The cargo deck of a small robot is a lid with cross ribs of 19.05 mm square tube, 1.5 mm thick. Four of the ribs are too weak alone, and this part strengthens them from below.
- Each of the four rests on pads 650 mm apart.
- One rib must bear 100 kg at 3 g, 2,943 N spread along it.
- The part is welded to the rib's underside, centred across the robot.
- Lengthwise tubes under the ribs leave 591 mm free between them.
- Leads pass below, so it may be at most 21 mm deep.
- On the hindmost rib, a gas spring's post is welded to the part's rear face on each side, from 202 to 228 mm from the centre. The spring pushes with 780 N.
- 160 a year; damp air inside the hull.

At mid-span the rib bends with 2,943 × 650 / 8 = 239,000 N·mm. Alone, its section modulus is about 540 mm³, which means 440 MPa and a bent deck.

A second tube of the same section, welded underneath, doubles the depth to 38.1 mm. The pair has about 1,510 mm³ and sees 158 MPa, which S235 bears. Being 19.05 mm deep, it also clears the leads.

It needn't reach the pads. I saw it to 560 mm, which leaves 15 mm to the lengthwise tube at each end. There, 45 mm from the pad, the single rib carries only about 62,000 N·mm, or about 115 MPa. The length also runs well past the spring posts. Square saw cuts are all it needs, and it is painted with the lid.

CAD program (CadQuery, mm):

```python
"""Rib doubler. The tube runs along z from one end at z = 0; the robot's centre is at z = 280."""

import cadquery as cq

TUBE = 19.05
TUBE_WALL = 1.5
TUBE_R = 2
DOUBLER_L = 560
length = DOUBLER_L
size = TUBE
wall = TUBE_WALL
r = TUBE_R

bore = (
    cq.Workplane("XY")
    .rect(size - 2 * wall, size - 2 * wall)
    .extrude(length)
    .edges("|Z")
    .fillet(r - wall)
)

tube = (
    cq.Workplane("XY")
    .rect(size, size)
    .extrude(length)
    .edges("|Z")
    .fillet(r)
    .cut(bore)
)

result = tube
```
